- Closes a hand hole in the side of a welding robot's iron base. A fitter opens it to reach connectors and earth screws.
- The hole is 72 × 84 mm with 14 mm corner radii, in the middle of a flat pad of 100 × 110 mm.
- The pad has four M6 threads, centred on the hole, 82 mm apart along the short side and 92 mm along the long side.
- Keep within the pad, so that nothing catches a sleeve or a hose.
- It carries no load beyond a knock from a boot.
- Weld spatter, grinding dust and splashed water reach it.
- Two per robot, so 2,000 a year.

This is a lid with no load, so it should cost almost nothing and survive being taken off now and then. A flat blank of 2 mm S235 does that. Laser cutting needs no tool, which suits 2,000 a year of so simple a shape.

The outline matches the pad at 100 × 110 mm. That laps the hole by 14 mm on the long sides and 13 mm on the short ones, and leaves no edge standing past the pad. The corners are rounded to 6 mm.

Four 6.6 mm holes take the M6 screws. They sit beside the hole's rounded corners, where the pad has most metal, and 9 mm in from the plate's edges.

The blank is tumbled before powder coating, because the coat thins on a sharp edge and would rust there first.

CAD program (build123d, mm):

```python
"""Hand cover."""

import math
from dataclasses import dataclass, replace
from build123d import *

X, Y, Z = Vector(1, 0, 0), Vector(0, 1, 0), Vector(0, 0, 1)
CUT = Mode.SUBTRACT
PITCH = {4: 0.7, 5: 0.8, 6: 1, 8: 1.25, 10: 1.5, 12: 1.75, 16: 2, 20: 2.5, 30: 2}
CLEARANCE = {4: 4.5, 5: 5.5, 6: 6.6, 8: 9, 10: 11, 12: 13.5, 16: 17.5, 20: 24}
HEAD = {4: (7, 3), 5: (8.5, 4), 6: (10, 5), 8: (13, 6), 10: (16, 8), 12: (18, 10), 16: (24, 14), 20: (30, 17)}  # ISO 4762: head, key
DRILL_POINT = 140


def facing(at, way, across=None):
    """A place whose z points along way."""
    return Plane(origin=at, z_dir=way, x_dir=across or (Y if abs(way.X) > 0.9 else X)).location


def corners(x0, x1, y0, y1, *radius):
    return tuple((x, y, *radius) for x, y in ((x0, y0), (x1, y0), (x1, y1), (x0, y1)))


def centred(length, width, *radius):
    return corners(-length / 2, length / 2, -width / 2, width / 2, *radius)


@dataclass(frozen=True)
class Holes:
    """Holes that go into a face. thread, tapped: size and length of a thread; sink: (diameter, height) of a counterbore above the face."""

    face: Location
    spots: tuple
    d: float
    depth: float
    blind: bool = False
    thread: int = 0
    tapped: float = 0
    sink: tuple = ()
    reamed: bool = False


def tapped_holes(face, spots, size, length, through=False):
    pitch = PITCH[size]
    depth = length if through else length + math.ceil(3 * pitch)
    return Holes(face, spots, round(size - pitch + 0.01, 1), depth, not through, size, length)


@dataclass(frozen=True)
class Bolts:
    """Cap screws that draw a piece of thickness grip onto a face."""

    face: Location
    spots: tuple
    size: int
    length: int
    grip: float

    def on(self, place):
        return replace(self, face=place * self.face)

    def seen_from(self, place):
        return self.on(place.inverse())

    def clear(self, sink=0, depth=0):
        seat = (HEAD[self.size][0] + 2, sink) if sink else ()
        return Holes(self.face * Pos(0, 0, self.grip), self.spots, CLEARANCE[self.size], depth or self.grip, sink=seat)

    def tapped(self, through=0):
        length = through or math.ceil(self.length - self.grip + 1.5 * PITCH[self.size])
        return tapped_holes(self.face, self.spots, self.size, length, bool(through))

    def heads(self):
        return [self.face * Pos(x, y, self.grip) for x, y in self.spots]


@dataclass(frozen=True)
class Sheet:
    """A sheet on z = 0. A flange (start, end, height) folds up from an edge that has the sheet on its left."""

    thickness: float
    outline: tuple
    holes: tuple = ()
    flanges: tuple = ()
    windows: tuple = ()

    @property
    def radius(self):
        return 1.25 * self.thickness


HAND_COVER_SIZE = (100, 110)
HAND_COVER_BOLTS = Bolts(Pos(), centred(82, 92), 6, 12, 2)
HAND_COVER = Sheet(2, centred(*HAND_COVER_SIZE, 6), (HAND_COVER_BOLTS.clear(),))


def edges_of(points):
    """A closed outline through (x, y) or (x, y, corner radius), as lines (start, end) and arcs (start, middle, end)."""
    turns = []
    for before, here, after in zip((points[-1], *points), points, (*points[1:], points[0])):
        corner = Vector(here[:2])
        back, on = (Vector(before[:2]) - corner).normalized(), (Vector(after[:2]) - corner).normalized()
        if len(here) == 2:
            turns.append((corner,))
            continue
        half = math.acos(back.dot(on)) / 2
        leg, rise = here[2] / math.tan(half), here[2] / math.sin(half) - here[2]
        turns.append((corner + back * leg, corner + (back + on).normalized() * rise, corner + on * leg))
    edges = []
    for turn, following in zip(turns, (*turns[1:], turns[0])):
        edges += [turn] * (len(turn) == 3) + [(turn[-1], following[0])] * ((following[0] - turn[-1]).length > 1e-6)
    return edges


def outline(points):
    return Face(Wire([Edge.make_three_point_arc(*edge) if len(edge) == 3 else Edge.make_line(*edge) for edge in edges_of(points)]))


def side(y):
    """Sketches in x and z, at y; they grow toward -y."""
    return facing((0, y, 0), -Y)


def slab(points, on, height, edge=0, draft=0, mode=Mode.ADD):
    """An outline extruded from a face. edge rounds both rims, or only the far one of a drafted slab."""
    with BuildPart(mode=Mode.PRIVATE) as body:
        extrude(outline(points), abs(height), dir=(0, 0, math.copysign(1, height)), taper=draft)
        if edge:
            rims = body.edges().group_by(Axis.Z)
            fillet(rims[-1] if draft else rims[0] + rims[-1], edge)
    add(on * body.part, mode=mode)


def drill(*groups):
    cutters = []
    for holes in groups:
        r = holes.d / 2
        mouth = (holes.thread or holes.d) / 2
        point = r / math.tan(math.radians(DRILL_POINT / 2)) * holes.blind
        profile = [(0, -holes.depth - point)]
        if holes.thread and holes.tapped < holes.depth:
            profile += [(r, -holes.depth), (r, -holes.tapped), (mouth, -holes.tapped), (mouth, 0)]
        else:
            profile += [(mouth, -holes.depth), (mouth, 0)]
        profile += [(holes.sink[0] / 2, 0), (holes.sink[0] / 2, holes.sink[1]), (0, holes.sink[1])] if holes.sink else [(0, 0)]
        hole = Solid.revolve(Face(Wire.make_polygon([(r, 0, z) for r, z in profile])), 360, Axis.Z)
        cutters += [holes.face * Pos(x, y) * hole for x, y in holes.spots]
    if cutters:
        add(cutters, mode=CUT, clean=False)


def flange_place(start, end):
    """At a bend's start: x out of the sheet's edge, y along it."""
    along = (Vector(end) - Vector(start)).normalized()
    return facing(start, Z, along.cross(Z))


sheet = HAND_COVER

t, r = sheet.thickness, sheet.radius
with BuildPart() as piece:
    slab(sheet.outline, Pos(), t)
    for start, end, height in sheet.flanges:
        section = ((0, 0), (r + t, 0, r + t), (r + t, height), (r, height), (r, t, r), (0, t))
        slab(section, flange_place(start, end) * side(0), -math.dist(start, end))
    for face, window in sheet.windows:
        slab(window, face, -t, mode=CUT)
    drill(*sheet.holes)

result = piece.part
```
